In a noodle shaving robot the dough travels sideways on two 16 mm rods that span the base frame. This part closes each end of the frame and holds the rods. Datum: the middle between the rods, at mid-height of the opening.

- The opening lies between two rails, 100 mm apart.
- Rod axes: 68 mm to the front and rear, 35 mm up. The rods are 432 mm long, with M6 threads in their ends; the plates' inner faces are 428 mm apart.
- The welded frame may come out a little long or short. The rods must stay parallel and unstrained.
- At both ends of the frame a belt bracket with two M6 nuts sits inside, 40 mm to the front, 27 mm above and below the datum.
- Loads: up to 700 N at a rod's end, 180 N from the belt.
- A cover sheet runs 1 mm outside.
- 800 a year, preferably all alike.

The rods need two accurate seats in a frame that welding distorts. So the plate is laser cut from 5 mm S235 and welded in first, and its rod seats are drilled in line through both plates afterwards.

One seat is a reamed 16 mm bore, the other a countersunk hole for an M6 screw. With the second plate turned half round, each rod is screwed fast at one end and floats in a bore at the other, so the frame's length can't strain it. The free end fills 4 mm of its bore, and 700 N on 16 × 4 mm is only 11 MPa.

The bracket sits toward the front at both ends, so the plate has its holes on both sides of the middle, and one part serves left and right. All screws are countersunk, because the cover leaves 1 mm. The plate is 170 mm wide at the rods and 104 mm below them, with a 58 × 80 mm window.

CAD program (build123d, mm):

```python
"""Rod plate, drawn lying flat from the datum: y is up in the frame, and z points outward from the plate's inner face."""

from collections import namedtuple
from functools import cache
from build123d import *

SKIN = 1
PITCH = {3: 0.5, 4: 0.7, 5: 0.8, 6: 1, 8: 1.25, 10: 1.5}
CLEARANCE = {3: 3.4, 4: 4.5, 5: 5.5, 6: 6.6, 8: 8.4, 10: 10.5}
BASE_TOP = 163
FOOT_H = 11
FRAME_Z0 = FOOT_H + SKIN
FRAME_Z1 = BASE_TOP - SKIN
ANGLE = 25
BushBlock = namedtuple("BushBlock", "rod centre width height length across along screw")
SC16 = BushBlock(16, 19, 50, 38.5, 44, 36, 34, 5)
GUIDE_Y = 120
GUIDE_SPAN = 136
GUIDE_Z = 122
ROD_PLATE_T = 5
DRIVE_BOLT_Y = 80
DRIVE_BOLT_ZS = (60, 114)
UP = (0, 0, 1)
RIGHT = (1, 0, 0)
BACK = (0, 1, 0)
HANGS = (Align.CENTER, Align.CENTER, Align.MAX)
Bore = namedtuple("Bore", "at d depth kind", defaults=["plain"])  # kind: plain, reamed, sunk, tapped or blind (tapped)


def spot(x, y, z, way=UP):
    """A place whose z axis points that way."""
    return Plane((x, y, z), x_dir=BACK if way[0] else RIGHT, z_dir=way).location


def pair(span, middle=0):
    return middle - span / 2, middle + span / 2


def drill(holes):
    """Cuts holes from their mouths. A sunk one takes an ISO 10642 head; a blind one is drilled three pitches past its thread."""
    for hole in holes:
        with Locations(hole.at):
            Cylinder((CLEARANCE[hole.d] if hole.kind == "sunk" else hole.d) / 2, hole.depth, align=HANGS, mode=Mode.SUBTRACT)
            if hole.kind == "sunk":
                Cone(hole.d / 2, 1.12 * hole.d, 0.62 * hole.d, align=HANGS, mode=Mode.SUBTRACT)
            if hole.kind == "blind":
                Cylinder((hole.d - PITCH[hole.d]) / 2, hole.depth + 3 * PITCH[hole.d], align=HANGS, mode=Mode.SUBTRACT)


POST_L = FRAME_Z1 - FRAME_Z0 - 2 * ANGLE
ROD_PLATE_Z = (FRAME_Z0 + FRAME_Z1) / 2
ROD_PLATE_HOLES = [Bore(spot(x, z - ROD_PLATE_Z, ROD_PLATE_T), 6, ROD_PLATE_T, "sunk") for x in pair(2 * (GUIDE_Y - DRIVE_BOLT_Y)) for z in DRIVE_BOLT_ZS]
ROD_SEATS = [Bore(spot(x, GUIDE_Z - ROD_PLATE_Z, ROD_PLATE_T), d, ROD_PLATE_T, kind) for x, d, kind in zip(pair(GUIDE_SPAN), (SC16.rod, 6), ("reamed", "sunk"))]


@cache
def make_rod_plate():
    with BuildPart() as part:
        with BuildSketch():
            wide, narrow, rods = GUIDE_SPAN / 2 + 17, GUIDE_Y - DRIVE_BOLT_Y + 12, GUIDE_Z - ROD_PLATE_Z
            side = [(narrow, -POST_L / 2), (narrow, rods - 29), (wide, rods - 15), (wide, POST_L / 2)]
            Polygon(*side, *((-x, y) for x, y in side[::-1]), align=None)
            RectangleRounded(58, 80, 10, mode=Mode.SUBTRACT)
        extrude(amount=ROD_PLATE_T)
        drill(ROD_PLATE_HOLES + ROD_SEATS)
    return part.part


result = make_rod_plate()
```
